- One of four legs of a 28 kg spray drone, splayed 30 degrees from vertical.
- Both ends are bonded into 20.1 mm bores and stand on ledges 449.7 mm apart. Datum: the lower ledge.
- M4 cross bolts back up the bonds: at 19 mm in the plane of the splay, and at 427.7 mm square to it.
- The upper socket grips the last 33 mm.
- A clamp ring for the battery tray closes round the leg at 330 mm; its place must stay smooth.
- Worst landing, one side first at three times the weight: 412 N straight up, acting 13 mm below the lower end.
- Stubble, mud, fertiliser and spray. Legs get bent, so spares must be simple.
- 1,600 a year.

Simple spares point to plain tube: 20 × 1.5 mm, sawn to 449.7 mm, drilled twice in a jig and anodised. It weighs about 110 g.

Bending at the upper socket's mouth decides the wall and the alloy. The foot is 215 mm to the side of it, so 412 N × 215 mm = 89 N m, and on 375 mm³ that is 236 MPa. This ignores the help of the tray. In 6061, which yields at about 275 MPa, little would be left; 7075 yields near 500. A 1 mm wall would raise the stress to about 330 MPa and dent more easily.

The holes are 4.5 mm. The upper one lies square to the splay, on the neutral line of the bending, so it costs almost no strength. The lower one does pass through the stressed sides, but there the lever is only 16 mm. At the tray the tube is left undrilled.

CAD program (OpenSCAD, mm):

```openscad
// Leg.

$fn = 96;

ARM_Z = 450;  // arm axes over the floor
CLEAR_4 = 4.5;
CLAMP_H = 22;
PLATE_T = 2;
PLATE_OUT = CLAMP_H + PLATE_T;
LEG_D = 20;
LEG_WALL = 1.5;
SPLAY = 30;
SKID_Z = 14;
TEE_FLOOR = 13;
TEE_BOLT = 32;
CUP_FLOOR = 13;
CUP_BOLT = 35;
LEG_SPAN = (ARM_Z - PLATE_OUT - SKID_Z) / cos(SPLAY);
LEG_L = LEG_SPAN - TEE_FLOOR - CUP_FLOOR;
// height and rotation of each cross hole
LEG_HOLES = [
    [TEE_BOLT - TEE_FLOOR, [90, 0, 0]],
    [LEG_SPAN - CUP_BOLT - TEE_FLOOR, [0, 90, 0]]
];

module tube(length, holes) {
    difference() {
        linear_extrude(length)
            difference() {
                circle(d = LEG_D);
                circle(r = LEG_D / 2 - LEG_WALL);
            }
        for (hole = holes)
            translate([0, 0, hole[0]])
                rotate(hole[1])
                    cylinder(d = CLEAR_4, h = 2 * LEG_D, center = true);
    }
}

tube(LEG_L, LEG_HOLES);
```
